A depth camera on a rover must look out over a laser scanner standing in front of it. Heights count from the deck's top. The scanner's axis is 77 mm ahead, its beam passes between 57 and 65 mm, and its housing ends at 71 mm. Whatever carries the camera should hide as little of that beam as it can.

On top goes a ball head with a 22 mm base, held from below by a 1/4-20 screw 12.7 mm long, with a 9.5 mm head and a thread in the head 7.5 mm deep. The deck is 6 mm thick, with M3 screw holes at 16 × 16 mm and an 8 mm hole in their middle for the key. A careless hand may push the camera with 50 N, 54 mm above the head's seat. Ten a year.

I make it a plain square column, 24 mm wide, printed in PETG. That is just wide enough for the 16 × 16 mm screws and hides about 20° of the beam. At 78 mm high it lifts the ball head clear of the scanner's housing.

The tripod screw goes up inside. A 13 mm bore passes its head and stops under a 6 mm roof, which leaves 6.7 mm of thread for the 7.5 mm deep hole. Four melted-in M3 inserts take the deck screws.

A 50 N push acts 132 mm above the deck and makes 6,600 Nmm. At the foot, less bore and insert holes, that is about 3.5 MPa, low even across printed layers. Gussets 17 mm long and 21 mm high widen the foot sideways to 58 mm. Fore and aft there are none, so a push there pulls about 165 N on each of two inserts, which I would test.

The part in CadQuery (millimetres):

```python
"""Camera post."""

import cadquery as cq

INSERT_D, INSERT_L = 4, 5  # heat-set insert M3
INSERT_HOLE = INSERT_L + 1.5
POST_W, POST_H, POST_R = 24, 78, 3
POST_GUSSET = (17, 21, 10)  # reach, height, thickness
POST_BORE, POST_ROOF = 13, 6
POST_SCREW_PITCH = (16, 16)
TRIPOD_CLEAR = 6.8

reach, height, thick = POST_GUSSET

gusset = (
    cq.Workplane("XZ")
    .polyline([
        (-POST_W / 2 - reach, 0), (POST_W / 2 + reach, 0), (POST_W / 2 + reach, 1),
        (POST_W / 2, height), (-POST_W / 2, height), (-POST_W / 2 - reach, 1),
    ])
    .close()
    .extrude(thick / 2, both=True)
)
bore = cq.Workplane("XY").circle(POST_BORE / 2).extrude(POST_H - POST_ROOF)
tripod_hole = cq.Workplane("XY").circle(TRIPOD_CLEAR / 2).extrude(POST_H)
insert_holes = (
    cq.Workplane("XY")
    .rarray(*POST_SCREW_PITCH, 2, 2)
    .circle(INSERT_D / 2)
    .extrude(INSERT_HOLE)
)

post = (
    cq.Workplane("XY")
    .rect(POST_W, POST_W)
    .extrude(POST_H)
    .edges("|Z")
    .fillet(POST_R)
    .faces(">Z")
    .edges()
    .chamfer(1)
    .union(gusset)
    .cut(bore)
    .cut(tripod_hole)
    .cut(insert_holes)
)

result = post
```
